Landing loads enter our 35 kg drone through a spring bow under the belly. Design the plate that takes them from the bow's bolts to two fuselage frames.

The frames are 6 mm thick with 64 mm between their faces, and may be slotted. Take x from the front frame's rear face and y from the centreline. Four flanged bushes stand at x = 11 and 53, y = ±36. Each has a 12 mm neck that enters the plate from below and a 20 mm flange that bears on its underside; an M6 screw with an 18 mm washer clamps from above. The skin leaves room to y = ±90.

A hard landing puts 263 N on each foot, 265 mm off centre and up to 32 mm ahead of or behind the middle of the bushes. If one foot touches alone, the two bushes on its side push up with 1,100 N together and the other two pull down with 840 N. Two per aircraft, 200 a year.

The worst case is the single foot: 550 N on average up through each bush on its side, and about 650 N through the one nearer the foot. The bushes stand only 11 mm from the frames, so the plate is loaded mostly in shear, with about 7 N m of bending at that bush.

Plywood 9 mm thick, laser-cut, suits that and bonds directly to the frames. The body is 64 x 104 mm, which leaves about 10 mm of wood at the sides of the holes and 5 mm between them and the frames. The holes are 12.1 mm for the bushes' necks.

Two tenons at each end, 22 mm wide and centred at y = ±30, pass right through the frames. They lie 6 mm inboard of the bushes, so the load goes almost straight across, but on a shorter lever: 263 N x (265 + 30) / 60 makes 1,293 N on the two tenons of that side. The one nearer the foot carries about 710 N on 22 x 9 mm, or 3.6 MPa on average. Birch plywood bears only some 2.5 to 3 MPa in shear across its thickness, so the tenons are not enough alone, and the glued edge beside them must carry its share. With the whole edge at work the average falls below 2 MPa. That rests on sound glue, so the joint should be proved by a drop test.

The plate is symmetrical, and cannot be fitted the wrong way round.

The part in build123d (millimetres):

```python
"""Gear plate."""

from functools import cache
from build123d import *

BOND = 0.1
SEAM = 0.5  # gap round a hatch or cover
PLY, THIN_PLY, THICK_PLY = 4, 3, 6
NOSE_X, TAIL_X = 135, 1668
BOWS = ((518, 231, -1), (1286, 260, 1))  # station, height of the top face, rake forward or aft
LEG_BOLTS = [(x, y) for x in (-21, 21) for y in (-36, 36)]  # two rows, against the drag at the soles
LEG_BUSH_D, LEG_BUSH_RISE, GEAR_PLATE_T = 12, 20, 9
FRAMES = {"nose": (NOSE_X - SEAM, THICK_PLY), "guide": (250, PLY), "battery": (329.5, THICK_PLY), "front leg": (480, THICK_PLY), "bay": (550, THICK_PLY), "tank": (617, THIN_PLY),
          "front tank": (672, PLY), "front wing": (792.5, THICK_PLY), "rear wing": (1069.5, THICK_PLY), "rear tank": (1192, PLY), "rear leg": (1248, THICK_PLY),
          "deck": (1318, THICK_PLY), "firewall": (TAIL_X - THICK_PLY, THICK_PLY)}  # station, thickness
GEAR_TENONS = ((-30, 22), (30, 22))
FLOORS = {"service": ("battery", "front leg", 257, THICK_PLY, 78, ((-62, 20), (62, 20))),
          "front gear": ("front leg", "bay", BOWS[0][1] + LEG_BUSH_RISE, GEAR_PLATE_T, 52, GEAR_TENONS),
          "shelf": ("battery", "tank", 440, PLY, 66, ((-45, 24), (45, 24))),
          "rear gear": ("rear leg", "deck", BOWS[1][1] + LEG_BUSH_RISE, GEAR_PLATE_T, 52, GEAR_TENONS)}


def upward(face):
    return face if face.normal_at().Z > 0 else -face


def window(xs, ys, corner=0):
    """A rectangle between two values on each axis, with rounded corners."""
    with BuildSketch() as pane:
        with Locations((sum(xs) / 2, sum(ys) / 2)):
            size = abs(xs[1] - xs[0]), abs(ys[1] - ys[0])
            RectangleRounded(*size, corner) if corner else Rectangle(*size)
    return pane.face()


def disc(x, y, d):
    return Face(Wire.make_circle(d / 2, Plane(origin=(x, y, 0))))


def plate(outline, thick, cuts=(), extras=(), within=None):
    """A flat piece on z = 0: its outline, what is added to it, the zone that it keeps to, and its cut-outs."""
    with BuildPart() as piece:
        with BuildSketch():
            add([upward(face) for face in (outline, *extras)])
            if within:
                add(upward(within), mode=Mode.INTERSECT)
            for face in cuts:
                add(upward(face), mode=Mode.SUBTRACT)
        extrude(amount=thick, dir=(0, 0, 1))
    return piece.part


def behind(name):
    return sum(FRAMES[name])


def floor(name, cuts):
    """A floor between two frames, with tenons through both; x from the front one's rear face."""
    before, after, _, thick, half, tenons = FLOORS[name]
    long = FRAMES[after][0] - behind(before)
    tongues = [window((-FRAMES[before][1], long + FRAMES[after][1]), (y - w / 2, y + w / 2)) for y, w in tenons]
    return plate(window((0, long), (-half, half)), thick, [face.moved(Pos(-behind(before), 0, 0)) for face in cuts], tongues)


@cache
def make_gear_plate():
    return floor("front gear", [disc(BOWS[0][0] + x, y, LEG_BUSH_D + BOND) for x, y in LEG_BOLTS])


result = make_gear_plate()
```
